The rear wall of a cart's control box carries gear that is fitted and changed from the front only. Heights are from its lower edge, sides from its middle.

- It closes a folded trough, 510 mm wide and 273 mm high outside, with an outer bend radius of 4 mm at the floor.
- A top-hat rail with about 2.5 kg of modules is held by two M5 screws, ±236 mm to the side, at 192 mm.
- A circuit board stands on six M3 standoffs at −109, −40 and +29 mm, at heights of 33 and 113 mm.
- A cable entry plate sits outside, centred at +140 mm and 62 mm up. It needs a window of 120 × 46 mm and four M4 screws at 136 × 46 mm.
- Nothing behind the wall can be reached once the box hangs in the cart. Dust must stay out. 20 a year.

Since nobody can reach behind this wall, every screw must find its thread in the wall itself. That settles the thickness. A 5 mm plate gives the M5 screws five millimetres of thread, and the M4 and M3 ones more than they need. Sheet as thin as a normal box wall would need a nut for each of the twelve screws.

The threads go right through, so the screws for rail and board are put in with sealant to keep dust out.

The outline is that of the trough, 510 × 273 mm, with its lower corners rounded by 4 mm to follow the folded floor. The weld then runs along one even edge. The window for the cables has 4 mm corners.

The plate is laser cut from S235, drilled and tapped while flat, then welded to the box and powder coated with it, with plugs in its twelve threads to keep the powder out.

CAD program (CadQuery, mm):

```python
"""Box back. It carries the top-hat rail and the relay board, whose screws go in with thread sealant.
Its lower edge lies at y = 113, and its middle at x = 0."""

import cadquery as cq

BOX_T = 2
BOX_R = 2
BOX_SIDE = 255
BOX_LOW = 113
BOX_TOP = 386
BACK_T = 5
ENTRY_CUT = (120, 46)
ENTRY_SCREWS = (136, 46)
BACK_ENTRY = (140, 175)
DIN_Z = 305
DIN_SCREWS = (-236, 236)
BOARD_AT = (-40, 186)
BOARD_HOLES = [(x, y) for x in (-69, 0, 69) for y in (-40, 40)]

RAIL_SCREWS = [(y, DIN_Z) for y in DIN_SCREWS]
STANDOFFS = [(BOARD_AT[0] + x, BOARD_AT[1] + y) for x, y in BOARD_HOLES]

entry = (
    cq.Workplane("XY", origin=(*BACK_ENTRY, 0))
    .box(*ENTRY_CUT, BACK_T)
    .edges("|Z")
    .fillet(4)
)

back = (
    cq.Workplane("XY", origin=(0, BOX_LOW, 0))
    .box(2 * BOX_SIDE, BOX_TOP - BOX_LOW, BACK_T, centered=(True, False, True))
    .edges("|Z and <Y")
    .fillet(BOX_R + BOX_T)
    .faces(">Z")
    .workplane(origin=(0, 0, 0))
    .pushPoints(RAIL_SCREWS)
    .hole(5)
    .pushPoints(STANDOFFS)
    .hole(3)
    .center(*BACK_ENTRY)
    .rarray(*ENTRY_SCREWS, 2, 2)
    .hole(4)
    .cut(entry)
)

result = back
```
